This plate is the floor of a bench robot and carries everything: measured from the centre line and the casing's front foot, feet on M12 studs at ±212 by 52 and 548 mm, table pedestals at 63.06 and 568.94 (M6 at ±48, 6 mm dowel between), bridge uprights at ±242.3 (M8 at 440, 479 and 518, dowel at 498.5) and gussets on the line 459.5 (M5 at ±20, 115 and 195). Drives, computer and switchgear stand on top where the electrical layout puts them and need cooling air from below, past which no 12 mm finger may reach; the casing, 487 wide inside, ends at 613.5, is open at the sides from 424 to 556, and screws to the plate's edges. The bridge pushes sideways with 671 N at 374 mm above the plate, the whole machine weighs up to 80 kg, and 150 are needed a year.

The bridge's push makes 671 × 0.374 = 251 N m at the plate, so I want thickness without steel's weight: 12.7 mm of 6061-T6, about 9.4 kg. It is routed from plate. The screws of pedestals, uprights and gussets enter from below with sunk heads, so outline, slots and counterbores come from one side. Under the M8 heads, sunk 8.2 mm, 4.5 mm of metal remains.

The uprights' screws lie almost on the casing's inner face. Ears out to ±255 mm, in the casing's side openings, give their 14.5 mm counterbores 5.4 mm of wall; without them the holes would break out of the edge.

Each module gets one round dowel hole and one slot pointing at it, so the spacing of its dowels doesn't matter. Twenty-one air slots are 10 mm wide, too narrow for the finger. The electrics screw into tapped holes from above, and the casing into M4 threads in the edges.

The part in CadQuery (millimetres):

```python
"""Base plate. x runs from the centre line, y back from the casing's front foot, z up from the bench, 46 mm below the plate's underside."""

import cadquery as cq

SHEET = 1.52
PITCH = {3: 0.5, 4: 0.7, 5: 0.8, 6: 1, 8: 1.25, 12: 1.75}  # ISO metric coarse
CORE = {3: 2.5, 4: 3.3, 5: 4.2, 6: 5, 8: 6.8, 12: 10.2}
CLEAR = {3: 3.4, 4: 4.5, 5: 5.5, 6: 6.6, 8: 9}
SINK = {3: 6.5, 4: 7.5, 5: 9.5, 6: 11, 8: 14.5}
DOWEL_FIT = 0.02  # a dowel's hole is so much under on the pressed side, over on the other
RUN_OUT = 3  # pitches of core hole under a blind thread
BASE_W, BASE_D = 490, 615
PLATE_T, PLATE_Z, PLATE_FRONT = 12.7, 46, 6
PLATE_X = BASE_W / 2 - SHEET - 0.08
PLATE_WINDOWS = [((-45, 45), (90, 430)), ((-170, 170), (22, 50))]  # air inlets
DOWEL_SLOT = 9  # each module stands on one dowel in a hole and one in a slot
SKIRT_SCREW_Y = (40, 220, 400, 593)
REAR_SCREW_X = (-200, -80, 80, 200)
FOOT_X = 212
FOOT_Y = (52, 548)
BED_L = 490
Y_MID = 316
PEDESTAL_T = 15.88
PEDESTAL_Y = [Y_MID + s * (BED_L + PEDESTAL_T) / 2 for s in (-1, 1)]
PEDESTAL_SCREW_X = 48
UPRIGHT_T = 25.4
UPRIGHT_Y = (428, 530)
UPRIGHT_WALL = 10
UPRIGHT_OUT = BED_L / 2 + UPRIGHT_WALL
UPRIGHT_X = UPRIGHT_OUT - UPRIGHT_T / 2
UPRIGHT_SCREW_Y, UPRIGHT_DOWEL_Y = (440, 479, 518), 498.5
GUSSET_Y = 459.5
GUSSET_SCREW_X = (20, 115, 195)
GUSSET_SINK = 5.5
LUG = 6
DRIVE, DRIVE_AT = (126, 150), {"y": (128, 146), "x": (128, 318)}  # their plugs face the right side cover
PC, PC_AT = (140, 120), (-150, 543)
SUPPLY, SUPPLY_AT = (130, 86), (156, 522)  # in the fan's draught, behind the rear panel
GEAR_SCREW_X = -68
GEAR_SCREW_Y = (95, 231, 367)
BOARD_AT = (-191, 140)
BOARD_SCREW = (40, 65)
BASE_EARTH = {  # one screw for each earth wire: x, y
    "inlet": (-70, 606), "rear panel": (-56, 606), "cabinet": (-232, 600), "terminals": (-150, 425),
    "shell": (-190, 400), "left cover": (-215, 350), "right cover": (222, 250)}


def grid(xs, ys):
    """Every point that the given coordinates make."""
    return [(x, y) for x in xs for y in ys]


def both(v, mid=0):
    return (mid - v, mid + v)


def row(count, pitch, mid=0):
    return [mid + (i - (count - 1) / 2) * pitch for i in range(count)]


def lugs(size, at):
    """The mounting holes of an electrical unit: two on a diagonal, or a drive's four."""
    corners = grid(both(size[0] / 2 - 2 * LUG, at[0]), both(size[1] / 2 + LUG - 1, at[1]))
    return corners if size is DRIVE else corners[::3]


def tap(body, face, spots, m, depth, way=1):
    """A blind thread, and some pitches of core hole under it."""
    thread = face.pushPoints(spots).circle(m / 2).extrude(way * depth)
    core = face.pushPoints(spots).circle(CORE[m] / 2).extrude(way * (depth + RUN_OUT * PITCH[m]))
    return body.cut(thread).cut(core)


def make_base_plate():
    ear, rear = UPRIGHT_Y, BASE_D - SHEET
    half = [(PLATE_X, PLATE_FRONT), (PLATE_X, ear[0]), (UPRIGHT_OUT, ear[0]), (UPRIGHT_OUT, ear[1]), (PLATE_X, ear[1]), (PLATE_X, rear)]
    plate = (
        cq.Workplane("XY", origin=(0, 0, PLATE_Z))
        .polyline(half + [(-x, y) for x, y in reversed(half)]).close()
        .extrude(PLATE_T)
        .edges("|Z").fillet(5)
    )
    for x, y in PLATE_WINDOWS:
        spots = [(sum(x) / 2, v) for v in row(int((y[1] - y[0]) / 18) + 1, 18, sum(y) / 2)]
        plate = plate.pushPoints(spots).slot2D(x[1] - x[0], 10).cutBlind(PLATE_T)
    plate = plate.pushPoints(grid(both(FOOT_X), FOOT_Y)).circle(12 / 2).cutBlind(PLATE_T)

    # screws from below
    for spots, m, sink in (
        (grid(both(PEDESTAL_SCREW_X), PEDESTAL_Y), 6, 6.5),
        (grid(both(UPRIGHT_X), UPRIGHT_SCREW_Y), 8, 8.2),
        (grid([s * x for s in (-1, 1) for x in GUSSET_SCREW_X], [GUSSET_Y]), 5, GUSSET_SINK),
    ):
        plate = (
            plate.pushPoints(spots).circle(CLEAR[m] / 2).cutBlind(PLATE_T)
            .pushPoints(spots).circle(SINK[m] / 2).cutBlind(sink)
        )

    dowel = 6 + DOWEL_FIT
    plate = plate.pushPoints([(0, PEDESTAL_Y[0]), (UPRIGHT_X, UPRIGHT_DOWEL_Y)]).circle(dowel / 2).cutBlind(PLATE_T)
    for at, turn in (((0, PEDESTAL_Y[1]), 90), ((-UPRIGHT_X, UPRIGHT_DOWEL_Y), 0)):  # each slot points at its module's hole
        plate = plate.pushPoints([at]).slot2D(DOWEL_SLOT, dowel, turn).cutBlind(PLATE_T)

    units = lugs(DRIVE, DRIVE_AT["y"]) + lugs(DRIVE, DRIVE_AT["x"]) + lugs(PC, PC_AT) + lugs(SUPPLY, SUPPLY_AT)
    gear = grid([GEAR_SCREW_X], GEAR_SCREW_Y)
    board = grid(both(BOARD_SCREW[0], BOARD_AT[0]), both(BOARD_SCREW[1], BOARD_AT[1]))
    plate = (
        plate.pushPoints(units + gear + list(BASE_EARTH.values())).circle(4 / 2).cutBlind(PLATE_T)
        .pushPoints(board).circle(3 / 2).cutBlind(PLATE_T)
    )

    mid_z = PLATE_Z + PLATE_T / 2
    for side in (-1, 1):
        face = cq.Workplane("YZ", origin=(side * PLATE_X, 0, mid_z))
        plate = tap(plate, face, [(y, 0) for y in SKIRT_SCREW_Y], 4, 10, -side)
    face = cq.Workplane("XZ", origin=(0, rear, mid_z))
    return tap(plate, face, [(x, 0) for x in REAR_SCREW_X], 4, 10)


result = make_base_plate()
```
